- The target that an inductive switch sees on a gripper's sliding jaw. A fitter moves it along the jaw by turning a spindle.
- Datum: middle of the floor of the jaw's dovetail groove, z up.
- Groove: 12 mm wide at the floor, flanks at 60°, mouth 8.5 mm wide. A channel 6.5 mm wide and 1.4 mm deep runs along the middle of the floor.
- Spindle: M3 x 0.5, axis at z = 1.4, threaded over 20 mm. The cam needs at least 12 mm of setting range on it.
- Housing surface above: z = 4.6; the cam passes under it without touching. The switch looks down through a 6.6 mm hole there.
- Only setting forces; greased, dry surroundings.
- 3,000 a year.

An inductive switch needs a steel target close to it, and the spindle needs a nut. One small block does both. It is milled from 11SMnPb30 flat bar, which cuts and taps cleanly, then blackened.

The flanks follow the groove with 0.1 mm of play. The top lies at z = 4.2, as near to the switch as a 0.4 mm running gap allows. At 6 mm long, the cam leaves 14 mm of the spindle's thread for setting.

The spindle's axis is only 1.4 mm above the groove's floor, less than the thread's own radius, so the thread would break out of a flat underside. A keel 5.6 mm wide and 1.2 mm deep closes it from below and runs in the channel. The corners are chamfered at both ends, so the cam goes in either way round.

The model, in CadQuery:

```python
"""Switch cam. Dovetail slide, tapped for its spindle; origin in the middle of the plane of its feet, 0.1 mm above the groove's floor.

DOVETAIL_Z, CAM_TOP_Z and SPINDLE_Z count from the housing's jaw face, 16 mm below that floor."""

from math import radians, tan
import cadquery as cq

DOVETAIL_W = 12
DOVETAIL_Z = 16
DOVETAIL_ANGLE = 60
CAM_TOP_Z, CAM_FOOT_W = 20.2, 11.2
CAM_L, CAM_LEAD, CAM_PLAY = 6, 0.5, 0.1
KEEL_W, KEEL_H = 5.6, 1.2                               # closes the cam's thread from below
SPINDLE_Z = 17.4
SPINDLE_D = 3
THREAD_LEAD = 0.1                                       # chamfer beyond the thread
CAM_H = CAM_TOP_Z - DOVETAIL_Z - CAM_PLAY
CAM_AXIS_Z = SPINDLE_Z - DOVETAIL_Z - CAM_PLAY


def mirrored(half):
    """A symmetric outline from its right half."""
    return half + [(-u, v) for u, v in reversed(half)]


def cam_half_width(z):
    return DOVETAIL_W / 2 - CAM_PLAY - (z + CAM_PLAY) / tan(radians(DOVETAIL_ANGLE))


dovetail = (
    cq.Workplane("XZ")
    .polyline(mirrored([(cam_half_width(0), 0), (cam_half_width(CAM_H), CAM_H)]))
    .close()
    .extrude(CAM_L, both=True)
)

keel = (
    cq.Workplane("XY", origin=(0, 0, -KEEL_H))
    .box(KEEL_W, CAM_L, KEEL_H, centered=(True, True, False))
)

# either end may lead
cam = (
    cq.Workplane("XY")
    .box(CAM_FOOT_W, CAM_L, CAM_H, centered=(True, True, False))
    .edges("|Z").chamfer(CAM_LEAD)
    .intersect(dovetail)
    .union(keel)
)

thread = (
    cq.Workplane("XZ", origin=(0, -CAM_L / 2, CAM_AXIS_Z))
    .circle(SPINDLE_D / 2)
    .extrude(-CAM_L)
)

cam = cam.cut(thread).faces("<Y").edges("%CIRCLE").chamfer(THREAD_LEAD)

result = cam
```
